Where the cables come up out of the robot's turning base joint, something has to hold them, so that the twist stays below and nothing pulls on the plugs above.

Your seat is a machined flat, 62 mm across, inside the column. Its centre is the datum; toward the cable opening the flat ends 26 mm from it. Two M6 threads lie 12 mm to either side. The cable opening's centre is 104 mm ahead and 20 mm to the left. Its plastic rim, 118 mm across outside, ends 2 mm below the seat's level and turns relative to it.

The bundle is about 25 mm thick and stands upright. Hold its centre 72 mm ahead of the datum and 96 mm above it, with an ordinary cable tie. Allow for a tug of 50 N in any direction. The space isn't sealed, and some water gets in. We need 1,500 a year.

An angle of 3 mm S235, 44 mm wide, does this with one bend. It is laser-cut, bent and plated, since the space isn't sealed.

The foot runs forward from the seat and passes 2 mm over the turning rim. The upright's front face stands 59.5 mm ahead of the datum, so a bundle 25 mm thick that lies against it has its centre at 72. Two 7 mm holes, 22 mm apart and 96 mm up, take the tie. The sheet goes on 16 mm above them.

A 50 N pull on the bundle bends the foot most at its screw holes, where 30.8 mm of width remain. In the worst direction its lever is 119 mm: 50 × 119 / 46.2 = 129 MPa, a little over half of what S235 bears. The 6.6 mm holes for the M6 screws keep 6.7 mm of metal to each edge.

CAD program (CadQuery, mm):

```python
"""Tie bracket."""

import cadquery as cq

TIE_BRACKET = [(-16, 1.5), (58, 1.5), (58, 112)]
TIE_BRACKET_W, TIE_BRACKET_T, TIE_Z = 44, 3, 96
TIE_BRACKET_HOLES = [
    (cq.Workplane("XY", origin=(0, 0, TIE_BRACKET_T)), 6.6, [(0, 12), (0, -12)]),
    (cq.Workplane("YZ", origin=(59.5, 0, TIE_Z)), 7, [(-11, 0), (11, 0)]),
]


def bent_strip(line, thickness, width):
    """Sheet along a middle line (x, z), bent at an inner radius of 1.5 thicknesses."""
    (start, base), (upright, _), (_, top) = line
    bottom, outside = base - thickness / 2, upright + thickness / 2
    inside = outside - thickness
    bend_x, bend_z = upright - 2 * thickness, base + 2 * thickness
    return (
        cq.Workplane("XZ")
        .moveTo(start, bottom)
        .lineTo(bend_x, bottom)
        .tangentArcPoint((outside, bend_z), relative=False)
        .lineTo(outside, top)
        .lineTo(inside, top)
        .lineTo(inside, bend_z)
        .tangentArcPoint((bend_x, bottom + thickness), relative=False)
        .lineTo(start, bottom + thickness)
        .close()
        .extrude(width / 2, both=True)
    )


piece = bent_strip(TIE_BRACKET, TIE_BRACKET_T, TIE_BRACKET_W)
for plane, d, points in TIE_BRACKET_HOLES:
    piece = piece.cut(plane.pushPoints(points).circle(d / 2).extrude(-TIE_BRACKET_T))

result = piece
```
